- Closes the motor end of a robot's cycloid reducer and carries the cranks' second bearings. Made for 3,000 units a year.
- Heights from the output face. The carrier's two posts end at z = 51, with four M8 threads at radius 44, 26° to each side of 90° and 270°, and 8 mm dowels at (0, ±44).
- A main bearing 120 x 150 x 16 sits at z 51 to 67. Its preload must be set for each unit.
- Cranks at (±40, 0) turn in taper bearings 15 x 35 x 11.75, backs at z = 63.55, also with adjustable preload. Their bores must line up with those in the carrier.
- In some units a gear's ball bearing, 45 x 58 x 7, sits in the middle up to z = 74 and bears about 160 N. A 38 mm tube passes.
- Gears turn from z = 75 upward. In the units without that ball bearing, a 23 mm pinion also reaches down the middle to z = 71, and its 10 mm screw head to z = 65.
- Half of 1,030 N m passes through it at peak.

Alignment of the crank bores rules this part. They go right through at 34.97 mm, so they can be ground in line with the carrier's seats while the two are dowelled and screwed together. The pair then stays together. Both are 42CrMo4, turned and milled.

With through bores, something must back the cups. A groove of 37 mm at z 63.9 to 65.5 takes a circlip, and a shim under it sets the preload. The groove leaves 1.5 mm of wall to the 120 mm bearing seat and as much to the 40 mm middle bore. The thinnest place is the lip over the circlip: where the middle bearing's recess, with its floor at z = 66.5, cuts into it, only 1.0 mm is left, for about a fifth of the way round. Elsewhere the lip is 8.5 mm thick.

A 127 mm shoulder stands at z = 68, 1 mm clear of the main bearing. A ground shim fills that gap and sets its preload.

The screw heads sink into 14 mm counterbores, 8 deep, and stay under the gears. The top lies at 74, 1 mm below them.

The crank bores cut into the middle bearing's seat and leave two arcs of about 134°. For 160 N that is enough, and the same flange serves every unit.

CAD program (build123d, mm):

```python
"""Large hold flange."""

import math
from functools import cache
from typing import NamedTuple
from build123d import *

METRIC = {3: (0.5, 3.4, 5.5, 2.5), 4: (0.7, 4.5, 7, 3), 5: (0.8, 5.5, 8.5, 4), 6: (1, 6.6, 10, 5), 8: (1.25, 9, 13, 6), 10: (1.5, 11, 16, 8), 12: (1.75, 13.5, 18, 10), 16: (2, 18, 24, 14)}
LEAD = 0.5  # lead-in chamfer of bores and spigots
SEAL_LEAD, SEAL_SLOPE = 2, math.tan(math.radians(30))  # of the lead-ins that an O-ring or a lip passes: length, slope
PRESS, BALL_PRESS = 0.03, 0.015  # in its bore: of a pin or a roller or main bearing, of a thin ball bearing
CUT = Mode.SUBTRACT


class Holes(NamedTuple):
    """A pattern of holes that go down from a plane. kind: drill, ream, tap (d is then the thread) or through."""
    plane: Plane
    points: list
    d: float
    depth: float
    kind: str = "through"
    sink: tuple = ()  # diameter and depth of a counterbore

    @property
    def drill_d(self):
        return round(self.d - METRIC[self.d][0] + 0.01, 1) if self.kind in ("tap", "tap through") else self.d

    @property
    def drill_depth(self):
        return self.depth + (3 * METRIC[self.d][0] if self.kind == "tap" else 0)

    def places(self, lift=0.0):
        return [self.plane.location * Pos(x, y, lift) for x, y in self.points]


def polar(r, angle, about=(0, 0)):
    return about[0] + r * math.cos(math.radians(angle)), about[1] + r * math.sin(math.radians(angle))


def circle_of(d, count, start=0.0, about=(0, 0)):
    return [polar(d / 2, start + k * 360 / count, about) for k in range(count)]


def top(z, x=0, y=0):
    return Plane((x, y, z), (1, 0, 0), (0, 0, 1))


def broken(profile):
    """A turned profile of (diameter, z) or (diameter, z, chamfer), with its chamfers worked in."""
    out = []
    for before, (d, z, *edge), after in zip(profile[-1:] + profile[:-1], profile, profile[1:] + profile[:1]):
        for other in (before, after) if edge else ():
            run = math.hypot((other[0] - d) / 2, other[1] - z)
            out.append((d + (other[0] - d) * edge[0] / run, z + (other[1] - z) * edge[0] / run))
        out += [] if edge else [(d, z)]
    return out


def spun(profile, at=Plane.XY):
    section = Face(Wire.make_polygon([(d / 2, 0, z) for d, z in broken(profile)]))
    return at.location * Solid.revolve(section, 360, Axis.Z)


def turn(profile, at=Plane.XY, mode=Mode.ADD):
    """Revolves a profile about the plane's normal."""
    add(spun(profile, at), mode=mode)


def rod(d, z0, z1, at=Plane.XY):
    return Solid.make_cylinder(d / 2, abs(z1 - z0), at.offset(min(z0, z1)))


def seat(steps, at, sealed=False):
    """Cuts a stepped bore down from a plane: (diameter, depth) from the mouth inward, with a lead-in; sealed: an O-ring passes it."""
    long, wide = (SEAL_LEAD, SEAL_LEAD * SEAL_SLOPE) if sealed else (LEAD, LEAD)
    profile, z = [(0, 0), (steps[0][0] + 2 * wide, 0)], -long
    for d, depth in steps:
        profile, z = profile + [(d, z), (d, -depth)], -depth
    turn(profile + [(0, z)], at, CUT)


def drill(*patterns):
    """Cuts patterns of holes; blind ones end in the drill's point, threads are at their major diameter."""
    tools = []
    for h in patterns:
        mouth = [(h.sink[0], 0), (h.sink[0], -h.sink[1]), (h.d, -h.sink[1])] if h.sink else [(h.d, 0)]
        pilot = [(h.drill_d, -h.depth), (h.drill_d, -h.drill_depth)] if h.kind == "tap" else []
        point = 0 if "through" in h.kind else h.drill_d / 2 / math.tan(math.radians(70))
        tool = spun([(0, 0), *mouth, (h.d, -h.depth), *pilot, (0, -h.drill_depth - point)])
        tools += [at * tool for at in h.places()]
    add(tools, mode=CUT)


SPUR_RATIO = 3  # from the input pinion to the planets
THRUST_T = 1  # of the hardened washers that keep the cages on a crank
CRANK_SHIM, CRANK_PRELOAD = 0.5, 0.02  # behind each crank's upper bearing, chosen to preload the pair by so much
MAIN_SHIM = 1
POST_SPAN = 26  # degrees to each side of a carrier post's middle
OUTPUT_DOWEL = 36  # degrees from a crank
BORE_CLIPS = {32: (33.7, 1.2), 35: (37, 1.5)}  # DIN 472: groove, thickness


class RV(NamedTuple):
    d: float  # over the flange
    pilot: float
    flange: tuple  # from, to
    circle: float  # of the flange's screws
    screw: int  # of the flange and the posts
    bearing: tuple  # main bearing: bore, outside, width
    seal: tuple
    pin_circle: float
    pin: float
    throw: float
    disc: float  # thickness
    module: float
    sun: int  # teeth of the input pinion
    journal: tuple  # taper roller bearing at each end of a crank: bore, outside, width
    washer: int  # outside of the thrust washers
    cage: tuple  # roller cage on an eccentric
    post: tuple  # radius, width
    dowel: int
    bore: float  # through the carrier
    disc_bore: float
    output: tuple  # radius, thread, depth
    clip: int  # a crank's end, under its planet and circlip
    face: float  # width of the planets
    lip: float  # shoulder of the hold flange

    planet = property(lambda s: SPUR_RATIO * s.sun)
    crank_r = property(lambda s: s.module * (s.sun + s.planet) / 2)
    band = property(lambda s: (s.flange[0] + s.bearing[2], s.flange[0] + s.bearing[2] + 2 * s.disc + 1))  # where pins and discs lie
    band_d = property(lambda s: s.pin_circle - s.pin / 10)
    groove = property(lambda s: (s.flange[1] + 5, s.flange[1] + 8.15))  # of the O-ring
    case_top = property(lambda s: s.band[1] + s.bearing[2])
    hold_top = property(lambda s: s.case_top + s.lip)
    planet_z = property(lambda s: s.hold_top + 1)
    cranks = property(lambda s: circle_of(2 * s.crank_r, 2))
    cups = property(lambda s: (s.band[0] + 0.2 - THRUST_T - s.journal[2], s.band[1] - 0.2 + THRUST_T + s.journal[2]))  # backs of a crank's two bearings
    cup_clip = property(lambda s: s.cups[1] + CRANK_SHIM - CRANK_PRELOAD)  # underside of the circlip behind the upper one
    case_dowel = property(lambda s: [(0, s.circle / 2)])
    output_dowel = property(lambda s: [polar(s.output[0], OUTPUT_DOWEL)])


RV_LARGE = RV(190, 160, (14, 38), 175, 8, (120, 150, 16), (130, 150, 8), 138, 6, 1.25, 10, 1.25, 16, (15, 35, 11.75), 28, (24, 34, 10), (44, 18), 8, 38, 41, (47, 12, 20), 12, 8, 7)
CENTRE_BEARING = (45, 58, 7)  # 6809, of the J1 centre gear


def post_points(s):
    return [polar(s.post[0], middle + side * POST_SPAN) for middle in (90, 270) for side in (-1, 1)]


def hold_profile(s):
    z0, z1, z2, (_, d, b) = s.band[1], s.case_top + MAIN_SHIM, s.hold_top, CENTRE_BEARING
    middle = [(d - BALL_PRESS, z2, LEAD), (d - BALL_PRESS, z2 - b), (d - 4, z2 - b), (d - 4, z2 - b - 0.5), (s.bore + 2, z2 - b - 0.5), (s.bore + 2, z0)] if s is RV_LARGE else [(s.bore, z2, LEAD), (s.bore, z0)]
    return [(s.bearing[0], z0, LEAD), (s.bearing[0], z1), (s.bearing[0] + 7, z1), (s.bearing[0] + 7, z2, LEAD), *middle]


def hold_holes(s):
    at, thick = top(s.hold_top), s.hold_top - s.band[1]
    return {"screws": Holes(at, post_points(s), METRIC[s.screw][1], thick, sink=(METRIC[s.screw][2] + 1, s.screw)),
            "dowels": Holes(at, circle_of(2 * s.post[0], 2, 90), s.dowel, thick, "ream through")}


def cup_bore(s):
    """Of a crank's upper bearing. It goes right through, so that it is ground in line with the carrier's seat while the two are dowelled and screwed together."""
    return [(s.journal[1] - PRESS, s.hold_top - s.band[1])]


def cup_groove(s):
    """Diameter, from, to."""
    d, thick = BORE_CLIPS[s.journal[1]]
    return d, s.cup_clip - 0.1, s.cup_clip + thick


@cache
def make_hold_flange(s):
    with BuildPart() as flange:
        turn(hold_profile(s))
        for x, y in s.cranks:
            seat(cup_bore(s), top(s.hold_top, x, y))
            add(rod(*cup_groove(s), top(0, x, y)), mode=CUT)
        drill(*hold_holes(s).values())
    return flange.part


result = make_hold_flange(RV_LARGE)
```
